Two people lift a bench press of up to 75 kg, one of them by a 15 mm round bar across its back, and a pair of these supports, 95 mm apart, holds that bar. Taking the rear face of the upright beam plate and the top of the base plate as datum, the bar's axis lies 48 mm back and 90 mm up, the base plate ends 61 mm back, and a frame rib stands in line with each support on the other side of the beam plate. If the whole weight hangs on the bar, each support carries 368 N upward; the press stands in a workshop, and 300 supports are needed a year.

Each support has to carry 368 N from the bar into the frame and leave room for fingers round the bar. A flat plate on edge is stiff in just that direction, so I cut it by laser from 5 mm S235, weld it in and powder coat it with the frame.

It stands on the base plate for 56 mm, ending 5 mm short of that plate's rear edge, and follows the beam plate for 130 mm. The lift therefore goes into two plates at right angles, and straight on into the rib beyond. The top edge slopes down to the bar, where little height is needed.

The hole is 15.2 mm, so the bar slides in from the side before it is welded. About 10 mm of steel remains above it: 368 / (2 x 10 x 5) = 3.7 MPa in shear. Behind it 8 mm is left. The upper rear corner has a 14 mm radius, because hands reach past it.

The part in OpenSCAD (millimetres):

```openscad
// Bar gusset, drawn lying flat: x runs to the rear of the press, y runs up, z is the plate's thickness.
// The brief's datum, the beam plate's rear face and the base plate's top, is at x = 117, y = 19.

$fn = 96;

FOOT_H = 15;
BASE_T = 4;
BASE_TOP = FOOT_H + BASE_T;
PLATE_T = 5;
BEAM_Y = 112;
BEAM_BACK = BEAM_Y + PLATE_T;
BAR_D = 15;
BAR_Y = 165;
BAR_Z = 109;
CORNER_R = 14;
eps = 0.01;

// The plate's outline, rounded only at the corner beyond the bar.
module outline() {
    foot_back = [BEAM_BACK, BASE_TOP];
    foot_front = [BAR_Y + 8, BASE_TOP];
    bar_corner = [BAR_Y + 17, BAR_Z + 12];
    top_back = [BEAM_BACK, BAR_Z + 40];

    hull() {
        polygon([foot_back, foot_front, top_back]);
        offset(r = CORNER_R) offset(delta = -CORNER_R)
            polygon([foot_back, foot_front, bar_corner, top_back]);
    }
}

difference() {
    linear_extrude(PLATE_T) outline();
    translate([BAR_Y, BAR_Z, -eps])
        cylinder(d = BAR_D + 0.2, h = PLATE_T + 2 * eps);
}
```
